Spatter that falls in front of a welding table must land on something. This part closes the space there and carries the front of a loose tray.
Datum: x from the cell's middle, y rearward from the door's face, z from the floor, in mm.
- A door leaf slides vertically; its back is at y 43.8. At the top of its travel, its two folded edges at x ±562 reach back to y 130.3 and up to z 675.5. A guard on it reaches x ±34 and y 105.8. None of them may touch.
- Posts: inner faces x ±783.8, y 131 to 207.3. Table legs: inner faces x ±641.9, y 214 to 290.
- The tray lies at z 692, front edge y 301, and loads this part with 60 N.
- A cabinet stands under the tray: top at z 690, x -780 to -380, from y 330 back. The tray must not come down on it.
- Side sills begin at y 207.3, x ±752, z 805. Close the corners up to them.
- 4 mm ropes pass at x ±769.8, y 110.3.
- Table screws with 18 mm heads enter from below at x ±620, y 252, and hang down to z 688.5.
- 120 a year.

The outline has to step round posts, legs and a moving leaf, and the load is small. That suits one piece of 1.5 mm DC01, laser-cut and folded, then welded to the legs.

The front part fills the width between the posts. Behind them it narrows to 1,282 mm to pass between the legs, and it runs to y 322, so the tray lies on it by 21 mm. A 74 mm wide notch leaves 3 mm round the leaf's guard, and the front edge stays 3 mm off the leaf.

The gaps at posts and legs are 1,567.6 and 1,283.8 mm wide. A welded frame is not true enough for a sheet of exactly that size, so each of these side edges has 1 mm of play: the sheet is 1,565.6 and 1,281.8 mm wide. The welds at the legs bridge that millimetre.

Edges along the leaf and under the tray are folded down, about 13 mm deep overall in front and 25 mm at the rear; without them a sheet this thin would sag between the legs. At 13 mm, the rear one would have, with the sheet beside it, a second moment of area of about 900 mm⁴, so the tray's 60 N would bend it by up to 5 × 60 × 1,284³ / (384 × 210,000 × 900) = 9 mm in the middle. At x -380, where the cabinet begins, it would still be 5 mm, and the tray would come down on the cabinet 2 mm below. The 25 mm give about 6,200 mm⁴, and 1.3 mm in the middle or 0.8 mm at x -380. This fold hangs 8 mm in front of the cabinet. The front edge stays at 13 mm, since the leaf's folded edges rise to 3.5 mm below it. At each rear corner a 31 mm wide ear is folded up to z 805 and meets the side sill. The ropes get 16 mm holes. The table screws get 22 mm holes, since their heads end below the sheet.

CAD program (CadQuery, mm):

```python
"""Front sill. Closes the gap between raised leaf, posts and table from below, and carries the tray.
x and y count from the brief's datum; z = 0 is the sheet's underside, 690.5 above the floor."""

import math
import cadquery as cq

THIN = 1.52
SHEET = 1.9
THICK = 6.35
LEG = (76.2, 76.2, 3.2)
HALF = 860
TABLE = (1500, 1000, 200)
TABLE_Y = 650
LEG_X = 680
LEG_Y = 252
LEG_SCREW_X = 620
SILL_GAP = 2
SILL_PLAY = 1  # to each post and leg, since a welded frame is not quite true
SILL_Z = 805
TRAY, TRAY_Z, TRAY_LAP = (1480, 698, 14), 692, 21  # catches what falls through the table, and pulls out to the right
STILE = (63.5, 50.8, 3.2)
ROD_GUARD = (68, 62)
SHEAVE_D = 88
LUG = (28, 80)
BLOCK = (84, 48, 36)
CAP_HEAD = {2.5: 4.5, 3: 5.5, 4: 7, 5: 8.5, 6: 10, 8: 13, 10: 16, 12: 18}

SIDES = (-1, 1)
LEAF_Y = SHEET + THICK + BLOCK[2]
LEAF_SHEET_Y, ROPE_Y = LEAF_Y - 2, [SHEET + THICK + LUG[0] / 2 + dy for dy in (0, SHEAVE_D)]
FRONT_Y = LEAF_Y + STILE[1] + BLOCK[2]
SIDE_BEAM_Y = FRONT_Y + LEG[1]
ROPE_X = HALF - LEG[0] - LUG[0] / 2
ROD_GUARD_Y = LEAF_SHEET_Y + THIN + ROD_GUARD[1]
TABLE_END = TABLE[0] / 2


def flange(x0, x1, y, t, length, out=1, up=1):
    """Flange from x0 to x1 along the sheet's edge at y, bent towards out (+1 rear, -1 front)
    and up (+1) or down (-1); the inner radius is t."""
    hinge = 2 * t if up > 0 else -t
    tip = hinge + up * length

    def bend(r, angle):
        a = math.radians(angle)
        return y + out * r * math.sin(a), hinge - up * r * math.cos(a)

    return (
        cq.Workplane("YZ", origin=(x0, 0, 0))
        .moveTo(*bend(2 * t, 0))
        .threePointArc(bend(2 * t, 45), bend(2 * t, 90))
        .lineTo(y + out * 2 * t, tip)
        .lineTo(y + out * t, tip)
        .lineTo(*bend(t, 90))
        .threePointArc(bend(t, 45), bend(t, 0))
        .close()
        .extrude(x1 - x0)
    )


SILL_WEB_X = TABLE_END + SILL_GAP
LEG_INSIDE = LEG_X - LEG[0] / 2

t, x, inner, notch = THIN, HALF - LEG[0] - SILL_PLAY, LEG_INSIDE - SILL_PLAY, ROD_GUARD[0] / 2 + 3
y0, y1, y2, y3 = LEAF_SHEET_Y + 3 + 3 * t, ROD_GUARD_Y + 3, SIDE_BEAM_Y - 2 * t, TABLE_Y - TRAY[1] / 2 + TRAY_LAP - 2 * t
right = [(notch, y1), (notch, y0), (x, y0), (x, y2), (inner, y2), (inner, y3)]

sill = cq.Workplane("XY").polyline(right + [(-u, v) for u, v in right[::-1]]).close().extrude(t)
for a, b, y, deep, out in ((notch, x, y0, 10, -1), (-x, -notch, y0, 10, -1), (-inner, inner, y3, 22, 1)):  # the rear one bears the tray
    sill = sill.union(flange(a, b, y, t, deep, out, up=-1))
for a, b in ((-x, -SILL_WEB_X), (SILL_WEB_X, x)):
    sill = sill.union(flange(a, b, y2, t, SILL_Z - TRAY_Z - t))

rope_holes = cq.Workplane("XY").pushPoints([(s * ROPE_X, ROPE_Y[1]) for s in SIDES]).circle(16 / 2).extrude(t)
screw_holes = cq.Workplane("XY").pushPoints([(s * LEG_SCREW_X, LEG_Y) for s in SIDES]).circle((CAP_HEAD[12] + 4) / 2).extrude(t)

result = sill.cut(rope_holes).cut(screw_holes)
```
